Each of a crane's two bridge girders is a track below and a chord above, joined by uprights without diagonals. The chord is wanted, 20 a year, one design for both girders.

Interfaces, measured along the chord from its middle:
- Five uprights, 50 mm square, joined to its underside at -1,905, -735, 435, 1,300 and 1,905 mm.
- On the front face: an earth terminal at 1,620 mm, and a terminal box with feet at 1,662 and 1,798 mm.
- On the top face: a distance sensor with feet at 1,827 and 1,873 mm. All of these take M4 screws.

Loads:
- 35 kN compression at mid-span.
- 2.2 kN across the chord in the longest bay.
- Count on no sideways support between the end uprights.

It works indoors, above head height.

Sideways buckling sets the section. Sawn S235 square tube of 60 x 60 x 5 mm has a second moment of area of about 52 cm⁴. Over a length of 3,870 mm it buckles at about 72 kN, twice the load. A 50 mm tube of the same wall would buckle at about 39 kN and leave almost no reserve.

Compression gives 35,000 / 1,053 = 33 MPa. In the longest bay 2.2 kN x 585 mm adds 74 MPa, so the sum stays under half the yield stress.

The tube ends 30 mm past the centres of the outer uprights, which leaves 5 mm beyond their faces for the weld. The 5 mm wall gives an M4 thread seven turns, so earth, box and sensor screw straight into tapped holes. Both girders get the same drilled chord, though only one carries the devices.

The model, in OpenSCAD:

```openscad
// Girder chord. It runs along z from its left end, so the middle that the brief measures from lies at half its length; the front face looks along -x, the top face along y.

$fn = 96;

CHORD = 60;
TRUSS_WALL = 5;
TRUSS_R = 8;
GIRDER_END = 245;
SPAN = 4300;
// terminal box on a girder's chord, from its middle
TAP_BOX = [120, 56, 44];
TAP_BOX_X = 1730;
CHORD_EARTH_X = 1620;
RANGER = [30, 40, 50];
CHORD_RANGER_X = 1850;
GIRDER_CHORD_L = SPAN - 2 * GIRDER_END + CHORD;
UNIT_EAR = 16;
eps = 0.1;

module drill(d, depth) {
    translate([0, 0, -depth - eps])
        cylinder(d = d, h = depth + 2 * eps);
}

module rounded_rectangle(w, h, r) {
    offset(r = r)
        square([w - 2 * r, h - 2 * r], center = true);
}

module box_tube(w, h, wall, r, length) {
    linear_extrude(length)
        difference() {
            rounded_rectangle(w, h, r);
            rounded_rectangle(w - 2 * wall, h - 2 * wall, r - wall);
        }
}

function unit_ears(size) = [for (x = [-1, 1]) x * (size[0] + UNIT_EAR) / 2];

difference() {
    box_tube(CHORD, CHORD, TRUSS_WALL, TRUSS_R, GIRDER_CHORD_L);

    for (x = concat([CHORD_EARTH_X], [for (ear = unit_ears(TAP_BOX)) TAP_BOX_X + ear]))
        translate([-CHORD / 2, 0, GIRDER_CHORD_L / 2 + x])
            rotate([0, -90, 0])
                drill(4, TRUSS_WALL);

    for (x = unit_ears(RANGER))
        translate([0, CHORD / 2, GIRDER_CHORD_L / 2 + CHORD_RANGER_X + x])
            rotate([-90, 0, 0])
                drill(4, TRUSS_WALL);
}
```
